- Carries four hanging 10 kg canisters under a drone, with their release hooks. 100 a year.
- Datum: the middle, x to the right, y to the rear.
- It hangs from four M6 posts at (±139, ±185).
- Canisters hang at (±122, ±122). At each, a hook 6 mm thick swings down through, from 28 mm inward to 12 mm outward of the centre. The canister's lifting bar, a bail that the hook passes through, rises astride it in a space 8 mm in x by 25 mm in y, centred on the canister.
- Each hook's block: M4 at 20 mm outward and 35.5 mm inward, both 7.5 mm rearward (right side) or forward (left). A guide below takes M3 at 26 mm fore and aft.
- Two upright 3 mm dividers are welded underneath, along both centrelines.
- A circuit board on standoffs: 60 x 70 mm pattern, in the middle. Its cover: M3 at (±44, ±49).
- Load: 200 N on each hook.
- Hands reach round it while loading. The tumbler takes pieces up to 300 mm.

Each canister hangs 63 mm inboard of its post, so 200 N bends the plate with 12.6 N m. The weakest place is across a hook's slot, where 39 mm of plate is left. At 4 mm thick that gives 12,600 / 104 = 121 MPa, without counting the hook's block. 5052-H32 yields at about 190 MPa away from the welds. At 3 mm the stress would be 215 MPa, so 4 mm it is. The alloy also welds well to the dividers.

The plate is laser-cut, 298 x 394 mm, which leaves 10 mm or more from the post holes' centres to the edge. Four slots of 30.4 x 3.4 mm take tabs on the dividers, so these stand in place for welding. Two windows of 140 x 80 mm, front and rear, save about 240 g beside the load's path.

It is too long for the tumbler, so a router breaks the outer edges and those of the two windows by 0.3 mm, where hands reach. Only 12 mm of plate lies between each window and the front or rear edge, so fingers round it touch both.

The part in FreeCAD (millimetres):

```python
"""Rack plate."""

import FreeCAD as App
import Part
from FreeCAD import Vector

BOTH = (1, -1)
CLEAR = {3: 3.4, 4: 4.5, 5: 5.5, 6: 6.6}
CAN_AT = 122
RACK_T = 4
RACK_HALF = (149, 197)
POST_AT = (139, 185)
DIVIDER_T = 3
DIVIDER_TAB_AT = 75
DIVIDER_TAB = 30
SLOT_PLAY = 0.4
BAIL_WAY, HOOK_WAY_HALF, HOOK_WAY_Y = (25, 8), 3.5, (-12, 28)  # the bail has 0.5 of play each way, in plate and guide
GUIDE_BOLTS = [(26, 0), (-26, 0)]
LATCH_BOLTS = [(7.5, -20), (7.5, 35.5)]
RACK_BOARD_HOLES = (60, 70)
COVER = (88, 98)
STANDOFF_D = 4.2


def grid(size, centre=(0, 0)):
    return [(centre[0] + a * size[0] / 2, centre[1] + b * size[1] / 2) for a in BOTH for b in BOTH]


def circles(points, d):
    return [Part.makeCylinder(d / 2, RACK_T, Vector(x, y, 0)) for x, y in points]


def area(x0, x1, y0, y1, r=0):
    box = Part.makeBox(x1 - x0, y1 - y0, RACK_T, Vector(x0, y0, 0))
    if r:
        corners = [e for e in box.Edges if e.BoundBox.ZLength > RACK_T / 2]
        return box.makeFillet(r, corners)
    return box


def rectangle(length, width, centre=(0, 0), r=0):
    x, y = centre
    return area(x - length / 2, x + length / 2, y - width / 2, y + width / 2, r)


def turned(x, y, angle):
    return App.Placement(Vector(x, y, 0), App.Rotation(Vector(0, 0, 1), angle))


POSTS = [(a * POST_AT[0], b * POST_AT[1]) for a in BOTH for b in BOTH]
CANS = [(CAN_AT, -CAN_AT), (-CAN_AT, -CAN_AT), (CAN_AT, CAN_AT), (-CAN_AT, CAN_AT)]
LATCH_PLAN = [turned(x, y, 90 if x > 0 else -90) for x, y in CANS]
COVER_BOLTS = grid(COVER)

plate = rectangle(2 * RACK_HALF[0], 2 * RACK_HALF[1], r=10)

cuts = circles(POSTS, CLEAR[6])
cuts += circles(grid(RACK_BOARD_HOLES), STANDOFF_D)

divider_slot = rectangle(DIVIDER_TAB + SLOT_PLAY, DIVIDER_T + SLOT_PLAY, (DIVIDER_TAB_AT, 0))
cuts += [divider_slot.transformed(turned(0, 0, angle).toMatrix()) for angle in (0, 90, 180, 270)]

cuts += [rectangle(140, 80, centre, 12) for centre in ((0, 145), (0, -145))]

bail_way = rectangle(*BAIL_WAY)
hook_way = area(-HOOK_WAY_HALF, HOOK_WAY_HALF, *HOOK_WAY_Y, 0.5)
latch = [bail_way.fuse(hook_way).removeSplitter()]
latch += circles(LATCH_BOLTS, CLEAR[4])
latch += circles(GUIDE_BOLTS, 3)
for place in LATCH_PLAN:
    cuts += [s.transformed(place.toMatrix()) for s in latch]

cuts += circles(COVER_BOLTS, 3)

result = plate.cut(cuts).removeSplitter()
Part.show(result)
```
